- Closes the back of a drive housing and carries a small ramp bracket that trips a limit switch, so it must hold its position.
- Positions are sideways from the centreline, then height above the floor.
- Frame: two upright flanges in one plane, from 160 to 260 mm each side, 34 to 264 mm high. Each has M5 threads at 185 mm, heights 90 and 215.
- Ramp bracket: lies on the cover's outside, with two M5 screws 121 mm left, at heights 213 and 245. It is set in height by its own slots.
- Must come off with hand tools to reach the drive.
- Load: 300 N from a knee or boot, anywhere.
- 300 needed a year, for dusty indoor use.

A flat plate is enough here, because the flanges already lie in one plane. It is laser-cut from S235, 528 by 230 mm, with no folds.

The push on the open middle sets the thickness. A 300 N push in the middle of the 320 mm opening bends 3 mm plate by about 300 × 320³ / (48 × 210,000 × 518) = 1.9 mm, at 70 MPa. The ramp's screws are only 39 mm in from the flange's edge, so the ramp moves 0.36 times as far, 0.7 mm. Plate of 2 mm would move 6.4 mm in the middle and 2.3 mm at the ramp. The switch would still open, as the ramp swings its roller 15 mm aside and 10.3 mm is enough. But the plate would be at 157 of the 235 MPa that S235 bears, and higher still under a boot near the top or bottom edge, where less of the width helps.

Four 5.5 mm holes match the frame's threads. Two more take the ramp bracket's screws. Those lie over the open middle, where nuts can sit behind, so the bracket is bolted on before the cover goes up. The corners have a 3 mm radius.

The model, in build123d:

```python
"""Rear cover."""

from build123d import *

CUT = Mode.SUBTRACT
UP = (0, 0, 1)
REAR = (1, 0, 0)
RIGHT = (0, 1, 0)
SIDES = (-1, 1)  # left, right
CLEAR = {3: 3.4, 4: 4.5, 5: 5.5, 6: 6.6, 8: 9, 10: 11, 12: 13}  # clearance holes; tapped holes are drawn at the thread's size
DECK_Z = 264
SILL_Z = 34
CHEEK_Y = 270
REAR_SCREWS = [(s * 185, z) for s in SIDES for z in (90, 215)]
LOWER_STRIKER_SCREWS = [(-121, 213), (-121, 245)]


def at(point, way=UP, x=None):
    """The place at a point whose z axis looks the given way."""
    return Plane(origin=point, z_dir=way, x_dir=x).location


def boss(d, length, points, way=UP, mode=Mode.ADD):
    """Cylinders that start at the points and run the given way."""
    with Locations(*[at(p, way) for p in points]):
        Cylinder(d / 2, length, align=(Align.CENTER, Align.CENTER, Align.MIN), mode=mode)


def holes(d, depth, points, way=UP):
    boss(d, depth, points, way, CUT)


def outline(*corners):
    """A face through corners (x, y) or (x, y, corner radius)."""
    points = [Vector(c[0], c[1]) for c in corners]
    if sum(a.cross(b).Z for a, b in zip(points, points[1:] + points[:1])) < 0:
        points, corners = points[::-1], corners[::-1]
    face = Face(Wire.make_polygon(points))
    for point, corner in zip(points, corners):
        if len(corner) > 2 and corner[2]:
            face = face.fillet_2d(corner[2], [face.vertices().sort_by_distance(point)[0]])
    return face


def rounded(w, h, r, x=0, y=0):
    return outline(*[(x + a * w / 2, y + b * h / 2, r) for a, b in ((-1, -1), (1, -1), (1, 1), (-1, 1))])


def prism(face, start, end, axis=Axis.Z, mode=Mode.ADD):
    """Extrudes a face drawn in (x, y), (x, z) or (y, z) between two stations of the third axis."""
    plane, way = (Plane.XY, UP) if axis == Axis.Z else (Plane.XZ, RIGHT) if axis == Axis.Y else (Plane.YZ, REAR)
    extrude(Pos(Vector(way) * start) * plane.location * face, amount=end - start, dir=way, mode=mode)


with BuildPart() as part:
    prism(rounded(2 * CHEEK_Y - 12, DECK_Z - SILL_Z, 3, 0, (DECK_Z + SILL_Z) / 2), 0, 3, Axis.X)
    holes(CLEAR[5], 3, [(0, *p) for p in REAR_SCREWS + LOWER_STRIKER_SCREWS], REAR)

result = part.part
```
